- Links an air piston to a yoke plate; stroke 100 mm, up to 0.8 m/s.
- Datum: the end in the piston.
- Piston: 6 mm socket, 3 mm deep, sealed by a 4.5 × 1 mm O-ring. An M3 screw reaches 5.4 mm into the rod.
- Yoke: 5.8 mm socket, 2 mm deep, its floor at 122.7 mm. An M3 screw reaches 7.4 mm into the rod.
- Between them it runs in a 6 mm sintered bush and a lip seal that is 5.7 mm wide when free. The seal is pushed on over the yoke end.
- Both screws get 1 N m, and the rod must be held meanwhile. At the yoke there is 5 mm of room for a spanner.
- Loads: 113 N thrust; about 350 N push or pull at the stops.
- At least 75 mm² of the 12 mm piston must stay free on the rod side.
- 3,000 a year, in room air.

The rod meets room air at every stroke, so it is stainless 303, cut from ground bar. Its ends are turned and tapped, then it is sized and polished to Ra 0.2 for seal and bush.

At 5.96 mm it leaves 85 mm² of piston area. The weak place is the O-ring groove, 4.45 mm across over the M3 thread, with 8.5 mm² of metal. A nominal preload of 1,700 N makes 200 MPa there. A 5 mm rod with the same groove depth would leave 2.3 mm² and fail.

The yoke end narrows to a 5.6 mm nose, 6.5 mm long, behind a 20° taper. The free seal clears the nose and rides up the taper uncut. The same nose carries two flats, 5 mm across. 2 mm of them enter the yoke, and 4.5 mm stay clear for a thin spanner.

CAD program (FreeCAD, mm):

```python
"""Piston rod."""

import FreeCAD as App
import Part
from FreeCAD import Vector
from math import radians, tan

ROD_D = 6
LENGTH = 136
THREADS = {3: (0.5, 2.5, 3.2), 4: (0.7, 3.3, 4.4), 5: (0.8, 4.2, 5.5)}
DRILL_POINT = 118
RING_DEPTH = 2
SEAT_DEPTH = 7.6
YOKE_GAP = 3
YOKE_SOCKET = 2
ROD_PLAY = 0.04
ROD_SCREW = 3
ROD_CHAMFER = 0.3
NOSE_D, NOSE_L, NOSE_TAPER = 5.6, 6.5, 20  # the rod seal clears the nose and rides up its taper
FLATS_AF, FLATS_L = 5, 6.5  # a 5 mm spanner holds the rod while its screws are turned
ROD_GROOVE_D, ROD_GROOVE_W, ROD_GROOVE_AT = 4.45, 1.3, 1.55
ROD_THREAD_DEPTH, ROD_DRILL_DEPTH = 9.6, 12  # at both ends
CAP_END_PLAY = 0.2
REAR_SPIGOT_L = 0.5
RING_T = 1
PISTON_LAND = 0.8
NECK_L = 0.9
BEAD_L = 0.5
SEAL_GROOVE_W = 1.85
WEAR_RING_W = 2
MAGNET_W = 2
MAGNET_PLAY = 0.15
HOLDER_FLANGE = 1.2
GROOVE_PLAY = 0.2
PISTON_SOCKET = 3
CUSHION_L = 2.2
CAP_SUNK = RING_DEPTH + RING_T
CAP_BODY = SEAT_DEPTH - CAP_END_PLAY - CAP_SUNK
REAR_CAP_L = CAP_BODY + REAR_SPIGOT_L
HUB_L = NECK_L + BEAD_L
MAGNET_AT = HUB_L + HOLDER_FLANGE
HOLDER_L = MAGNET_AT + MAGNET_W + MAGNET_PLAY
WEAR_GROOVE_W = WEAR_RING_W + GROOVE_PLAY
PISTON_BODY = 3 * PISTON_LAND + SEAL_GROOVE_W + WEAR_GROOVE_W
PISTON_L = PISTON_BODY + HUB_L
REAR_STOP = CAP_SUNK + REAR_CAP_L
HOLDER_Y = REAR_STOP + CUSHION_L - HUB_L
PISTON_Y = HOLDER_Y + HOLDER_L
YOKE_Y = LENGTH + YOKE_GAP
ROD_Y = PISTON_Y + PISTON_L - PISTON_SOCKET
ROD_L = YOKE_Y + YOKE_SOCKET - ROD_Y
NOSE_TAPER_L = (ROD_D - ROD_PLAY - NOSE_D) / 2 / tan(radians(NOSE_TAPER))


def half_section(points):
    """The half section of a round feature, from (diameter, z) corners."""
    corners = [Vector(d / 2, 0, z) for d, z in points]
    return Part.Face(Part.makePolygon(corners + corners[:1]))


def round_hole(steps):
    """The room of a hole that runs from z = 0 down through (diameter, depth) corners."""
    corners = [(0, 0), *((d, -depth) for d, depth in steps)]
    return half_section(corners).revolve(Vector(0, 0, 0), Vector(0, 0, 1), 360)


def point_length(d):
    return d / 2 / tan(radians(DRILL_POINT / 2))


def tapped_hole(size, thread_depth, drill_depth):
    _, core, mouth = THREADS[size]
    return round_hole([(mouth, 0), (size, (mouth - size) / 2), (size, thread_depth), (core, thread_depth),
                       (core, drill_depth), (0, drill_depth + point_length(core))])


# Its origin is the end in the piston; the nose goes into the yoke
d, nose = ROD_D - ROD_PLAY, ROD_L - NOSE_L
groove_start, groove_end = ROD_GROOVE_AT - ROD_GROOVE_W / 2, ROD_GROOVE_AT + ROD_GROOVE_W / 2
rod = half_section([
    (0, 0), (d - 2 * ROD_CHAMFER, 0), (d, ROD_CHAMFER),
    (d, groove_start), (ROD_GROOVE_D, groove_start), (ROD_GROOVE_D, groove_end), (d, groove_end),
    (d, nose - NOSE_TAPER_L), (NOSE_D, nose),
    (NOSE_D, ROD_L - ROD_CHAMFER), (NOSE_D - 2 * ROD_CHAMFER, ROD_L), (0, ROD_L),
]).revolve(Vector(0, 0, 0), Vector(0, 0, 1), 360)

rod = rod.cut([
    Part.makeBox(ROD_D, ROD_D, FLATS_L, Vector(x, -ROD_D / 2, ROD_L - FLATS_L))
    for x in (FLATS_AF / 2, -FLATS_AF / 2 - ROD_D)
])

hole = tapped_hole(ROD_SCREW, ROD_THREAD_DEPTH, ROD_DRILL_DEPTH)
rod = rod.cut([
    hole.rotated(Vector(0, 0, 0), Vector(1, 0, 0), 180),
    hole.translated(Vector(0, 0, ROD_L)),
])

result = rod
Part.show(result)
```
